- Outer side cover beside a furnace's hot vessel. People can touch it, and its surface should stay below 50 °C.
- Opening in the frame: 680 wide, 891 high. The cover lies flush in it. Positions are from the lower front corner.
- At each corner an M5 threaded seat, 16 across, stands 17 from both edges. Its tab lies 14.5 behind the frame's face. The frame is welded, so the seats scatter. Each screw has a washer, 16 across and 2 thick, that bridges an oversize hole.
- The cover carries a heat shield of 640 x 720 on its inside, centred, with 16 of air between. The shield weighs 3.4 kg and hangs on four bushes at 440 x 520, which are welded to the cover's inside.
- Fan air from round the vessel and behind the shield must escape through the cover near its upper and lower edges.
- A vacuum pipe, 21.3 outside, comes through 88 back and 188 up. A valve with a lever is screwed on outside.
- 60 a year.

Keeping this surface cool is a matter of letting air out where the shield does not block it. The shield ends 85.5 from the opening's upper and lower edges. I put two rows of nine slots at each end, 51 and 71 from those edges, so even the inner rows clear the shield by 11.5. The slots are 38 x 6, too narrow for a finger.

The cover is a tray of 676 x 887, laser cut and folded from 1.52 DC01 sheet, which needs no press tool at 60 a year. Folds of 14 stiffen its edges and end 0.5 before the corner tabs. A gap of 2 all round and 8.5 holes for the M5 screws let it shift 1.75 to suit the frame.

The pipe's hole is 32, which leaves 5.3 round the pipe. The cover therefore comes off only once the valve is unscrewed. A slot to the edge would spare that, but cut a stiffening fold.

CAD program (CadQuery, mm):

```python
"""Upper right panel. Its origin is the middle of the opening, on the outer face; x runs rearward, y up and z outward.

VACUUM_Y counts from the frame's front; MID_Z, TOP_Z and VACUUM_Z count from the floor.
"""

import cadquery as cq

SHEET = 1.52
DEPTH = 750
MID_Z = 554
TOP_Z = 1480
TUBE = 35
BAY_D = DEPTH - 2 * TUBE
HIGH_BAY = (MID_Z, TOP_Z - TUBE)
PANEL_GAP, PANEL_SCREW = 2, 17
FLOAT_HOLE = 8.5
PANEL_FOLD = 14
SLOT, SLOT_PITCH, SIDE_SLOTS = (38, 6), 69, 9
HIGH_ROWS = (51, 71)
VACUUM_Y = 123
VACUUM_Z = 742
VACUUM_HOLE = 32


def middle(span):
    return (span[0] + span[1]) / 2


def extent(span):
    return span[1] - span[0]


def channel(plane, width, length, fold, t):
    """Sheet of the given width with both sides folded down, centred along its length."""
    r = 2 * t
    x = width / 2
    return (
        cq.Workplane(plane)
        .moveTo(-x, -fold)
        .lineTo(-x, -r)
        .tangentArcPoint((-x + r, 0), relative=False)
        .lineTo(x - r, 0)
        .tangentArcPoint((x, -r), relative=False)
        .lineTo(x, -fold)
        .lineTo(x - t, -fold)
        .lineTo(x - t, -r)
        .tangentArcPoint((x - r, -t), relative=False)
        .lineTo(-x + r, -t)
        .tangentArcPoint((-x + t, -r), relative=False)
        .lineTo(-x + t, -fold)
        .close()
        .extrude(length / 2, both=True)
    )


def tray(w, h, fold, t=SHEET):
    """Folded sheet with its face on z = 0 and four folds toward -z, open at the corners; inside radius t."""
    r = 2 * t
    return channel("XZ", w, h - 2 * r, fold, t).union(channel("YZ", h, w - 2 * r, fold, t))


def cover_panel(w, h, slots=0, rows=()):
    """A shallow tray that fills a bay w x h, with a screw at each corner and rows of vent slots."""
    panel = (
        tray(w - 2 * PANEL_GAP, h - 2 * PANEL_GAP, PANEL_FOLD)
        .copyWorkplane(cq.Workplane("XY"))
        .rarray(w - 2 * PANEL_SCREW, h - 2 * PANEL_SCREW, 2, 2)
        .circle(FLOAT_HOLE / 2)
        .cutBlind(-SHEET)
    )
    for row in rows:
        panel = panel.rarray(SLOT_PITCH, h - 2 * row, slots, 2).slot2D(*SLOT).cutBlind(-SHEET)
    return panel


def make_upper_left_panel():
    return cover_panel(BAY_D, extent(HIGH_BAY), SIDE_SLOTS, HIGH_ROWS)


result = (
    make_upper_left_panel()
    .pushPoints([(VACUUM_Y - DEPTH / 2, VACUUM_Z - middle(HIGH_BAY))])
    .circle(VACUUM_HOLE / 2)
    .cutBlind(-SHEET)
)
```
